- Job: joins the last joint of a robot arm to its tool plate and carries two electrical sockets. 1,000 a year.
- Datum: the joint's output face, z = 0, z toward the tool.
- Joint: 67 mm round, reaching 3 mm into this part; eight M4 threads on 52 mm, first at 22.5°; 3 mm dowel at radius 29.8 mm, 13°.
- Tool plate: seats at z = 18 on a film of flange sealant, which keeps water out of the seam; spigot 41.96 mm, 2 mm long; four M4 screws on 52 mm, first at 45°; 3 mm dowel on the same circle at 270°.
- Sockets: M10 x 0.75, 12.5 mm seats, facing outward at 90° and 180°.
- Cables pass through the middle; a tie bracket 7 mm wide and 1.21 mm thick is screwed on at radius 28 mm, 0°.
- A lip seal, 90 mm mean diameter, needs a pocket 3.4 mm wide and 2 mm deep, facing the wrist. The wrist's rim is at z = -4, 104 mm across.
- Load: 70 Nm of twist in a hard stop. Hosed down.

Nearly every surface is round about one axis, so I turn it from 6061-T6 bar and then drill it from both faces. A 67 mm recess, 3 mm deep, centres it on the joint, and a 42 mm bore takes the tool plate's spigot and the cables.

A 102 mm disc, 5 mm thick, reaches over the wrist's rim to within 1 mm of its edge and holds the lip seal; 3 mm of metal remains under the groove. Above it the hub is 72 mm across and 16 mm high, which gives the 12.5 mm socket seats room on its side.

The joint's eight screws sit in counterbores with 7 mm under their heads, so the tool plate can lie flat over them. At 70 Nm each takes 70 / (0.026 x 8) = 337 N. The tool plate's four threads lie between them on the same circle. A slot in the underside lets the cable bracket's foot lie 7 mm clear of the joint's face.

CAD program (FreeCAD, mm):

```python
"""Axis 6 flange."""

import math

import FreeCAD as App
import Part
from FreeCAD import Vector

PILOT_DEPTH = 3
LEAD_IN = 0.5
DOWEL, DOWEL_LENGTH = 3, 8  # ISO 2338
BRACKET = 1.21
FLANGE_DISC, FLANGE_HUB = (102, 5), (72, 21)  # diameter, height
TOOL_SCREW_PCD = 52
TOOL_SOCKET_Z = 10.5
TOOL_SOCKET_SEAT = 35

LINK_PCD = 52  # between torque sensor and link
SCREW = 4  # on the output side
SCREWS = 8
POST_PCD = 56
SENSOR_D = 67
LINK_T = 7
LINK_BORE = 42
SEAL_D = 90
LIP_GROOVE = (3.4, 2)
BRACKET_WIDTH = 7

UP, DOWN = Vector(0, 0, 1), Vector(0, 0, -1)


def sin(degrees):
    return math.sin(math.radians(degrees))


def cos(degrees):
    return math.cos(math.radians(degrees))


def tan(degrees):
    return math.tan(math.radians(degrees))


def polar(radius, degrees, z=0):
    return Vector(radius * cos(degrees), radius * sin(degrees), z)


def circle_of(pcd, count, first=0, z=0):
    return [polar(pcd / 2, first + 360 * k / count, z) for k in range(count)]


def half_section(points):
    """Half section of a round piece from corners (radius, z). A third value is a chamfer there or, if negative, a fillet."""
    corners = [Vector(p[0], 0, p[1]) for p in points]
    ends = []
    for k, (corner, point) in enumerate(zip(corners, points)):
        size = abs(point[2]) if len(point) == 3 else 0
        before = (corners[k - 1] - corner).normalize() * size
        after = (corners[(k + 1) % len(corners)] - corner).normalize() * size
        ends.append((corner + before, corner + after))
    edges = []
    for k, (corner, point) in enumerate(zip(corners, points)):
        a, b = ends[k]
        edges.append(Part.makeLine(ends[k - 1][1], a))
        if len(point) == 3 and point[2] > 0:
            edges.append(Part.makeLine(a, b))
        elif len(point) == 3:
            middle = corner + (a + b - corner * 2) * (1 - cos(45))
            edges.append(Part.Arc(a, middle, b).toShape())
    return Part.Face(Part.Wire(edges))


def turned(points):
    """A solid of revolution about Z."""
    return half_section(points).revolve(Vector(0, 0, 0), UP, 360)


PITCH = {3: 0.5, 4: 0.7}
FINE_PITCH = 0.75  # M10 x 0.75 of the tool sockets


def drilled(points, normal, d, depth, pilot_d, pilot_depth):
    """Holes into a face with that normal, each with a drilled hole under it."""
    r, pilot_r = d / 2, pilot_d / 2
    full = [] if pilot_d == d else [(r, -depth), (pilot_r, -depth)]
    tool = turned([(0, 0), (r, 0), *full, (pilot_r, -pilot_depth), (0, -pilot_depth - pilot_r * tan(20))])
    turn = App.Rotation(UP, normal)
    return [tool.transformed(App.Placement(p, turn).toMatrix()) for p in points]


def groove(z, d, width, depth):
    """A ring groove that goes up from a face at z."""
    outside = Part.makeCylinder((d + width) / 2, depth, Vector(0, 0, z))
    return [outside.cut(Part.makeCylinder((d - width) / 2, depth, Vector(0, 0, z)))]


def holes(points, normal, d, depth):
    return drilled(points, normal, d, depth, d, depth)


def counterbores(points, normal, d, depth):
    return [Part.makeCylinder(d / 2, depth, p, normal * -1) for p in points]


def tapped(points, normal, d, depth, pitch=None):
    pitch = pitch or PITCH[d]
    return drilled(points, normal, d, depth, round(d - pitch, 1), depth + 2 * pitch)


def reamed(points, normal, d, depth):
    return drilled(points, normal, d, depth, d - 0.2, depth + 1)


def slot(start, end, width, depth):
    """A slot along X that goes up from z = 0, between the centres of its round ends."""
    r = width / 2
    outline = Part.Wire([
        Part.makeLine(Vector(start, -r, 0), Vector(end, -r, 0)),
        Part.Arc(Vector(end, -r, 0), Vector(end + r, 0, 0), Vector(end, r, 0)).toShape(),
        Part.makeLine(Vector(end, r, 0), Vector(start, r, 0)),
        Part.Arc(Vector(start, r, 0), Vector(start - r, 0, 0), Vector(start, -r, 0)).toShape(),
    ])
    return [Part.Face(outline).extrude(Vector(0, 0, depth))]


def clearance(screw):
    return {3: 3.4, 4: 4.5, 5: 5.5, 6: 6.6, 10: 11}[screw]


def output_points(z):
    return circle_of(LINK_PCD, SCREWS, 180 / SCREWS, z)


HUB_TOP = FLANGE_HUB[1] - PILOT_DEPTH
TOOL_DOWEL = 270
HUB_DOWEL = [polar(TOOL_SCREW_PCD / 2, TOOL_DOWEL, HUB_TOP)]
OUTPUT_DOWEL = [polar(SENSOR_D / 2 - DOWEL - 0.7, 104 / SCREWS)]
AXIS_6_FLANGE_SECTION = [
    (LINK_BORE / 2, 0, LEAD_IN),
    (SENSOR_D / 2, 0),
    (SENSOR_D / 2, -PILOT_DEPTH, LEAD_IN),
    (FLANGE_DISC[0] / 2, -PILOT_DEPTH, LEAD_IN),
    (FLANGE_DISC[0] / 2, FLANGE_DISC[1] - PILOT_DEPTH, 1),
    (FLANGE_HUB[0] / 2, FLANGE_DISC[1] - PILOT_DEPTH, -1),
    (FLANGE_HUB[0] / 2, HUB_TOP, LEAD_IN),
    (LINK_BORE / 2, HUB_TOP, LEAD_IN),
]

cuts = [
    *counterbores(output_points(HUB_TOP), UP, 7.4, HUB_TOP - LINK_T),
    *reamed(HUB_DOWEL, UP, DOWEL, DOWEL_LENGTH / 2),
    *holes(output_points(LINK_T), UP, clearance(SCREW), LINK_T + 0.5),
    *slot(14, POST_PCD / 2, BRACKET_WIDTH + 1, LINK_T + BRACKET),
    *tapped([Vector(POST_PCD / 2, 0, LINK_T + BRACKET)], DOWN, 3, 6),
    *tapped(circle_of(TOOL_SCREW_PCD, 4, 45, HUB_TOP), UP, 4, 10),
    *groove(-PILOT_DEPTH, SEAL_D, *LIP_GROOVE),
    *reamed(OUTPUT_DOWEL, DOWN, DOWEL, DOWEL_LENGTH / 2 + 0.3),
]
for angle in (90, 180):
    outward = polar(1, angle)
    cuts += counterbores([polar(TOOL_SOCKET_SEAT + 1.5, angle, TOOL_SOCKET_Z)], outward, 12.5, 1.5)
    cuts += tapped([polar(TOOL_SOCKET_SEAT, angle, TOOL_SOCKET_Z)], outward, 10, 17, FINE_PITCH)

result = turned(AXIS_6_FLANGE_SECTION).cut(cuts).removeSplitter()
Part.show(result)
```
